At the back of the sorting robot is a charging socket, where the stand's sprung pins press on two contacts. Design the contact; both are the same.

It sits in a moulded nylon wall 2.5 mm thick, in a round hole of 5.95 mm. On the outside it must stand at least 5 mm proud of the wall for the pin to reach it. On the inside it takes a cable lug for 6 mm² wire, 1 mm thick with an M5 eye.

Each charge sends 40 A through it for up to ten minutes, several times a day, in dusty air. The joint to the cable must stay tight although nylon creeps, and the contact mustn't turn when the cable is fitted. Quantity: 2,000 a year.

Brass C360 carries the current easily and turns well, so the contact comes off the lathe in one piece. The M5 thread is its narrowest section: 40 / 14.2 = 2.8 A/mm², too little to warm it much. Five micrometres of silver keep the resistance at the touching face low.

The head is 8 mm wide and stands 7 mm proud, with a bevelled rim. Its back bears on the nylon round the hole. Behind it a knurl, 6 mm wide and 2.3 mm long, is pressed into the 5.95 mm hole and keeps the contact from turning. It is a little shorter than the wall is thick, so a washer behind can still clamp the wall.

The stud is 14 mm long. It has room for the wall, a 2 mm washer, a thin nut of 2.5, the lug and a full nut of 4.7: 12.7 mm in all. The lug is thus clamped between two nuts, metal on metal, and creep in the nylon can't loosen it.

CAD program (CadQuery, mm):

```python
"""Charging contact."""

import cadquery as cq

CONTACT_STUD = 14
KNURL_D, KNURL_L = 6, 2.3  # keeps the contact from turning in the nylon wall

CONTACT_PROFILE = [
    (0, -CONTACT_STUD),
    (2, -CONTACT_STUD),
    (2.5, 0.5 - CONTACT_STUD),
    (2.5, -KNURL_L),
    (KNURL_D / 2 - 0.3, -KNURL_L),
    (KNURL_D / 2, 0.3 - KNURL_L),
    (KNURL_D / 2, 0),
    (4, 0),
    (4, 6),
    (3, 7),
    (0, 7),
]

result = (
    cq.Workplane("XZ")
    .polyline(CONTACT_PROFILE)
    .close()
    .revolve(360, (0, 0, 0), (0, 1, 0))
)
```
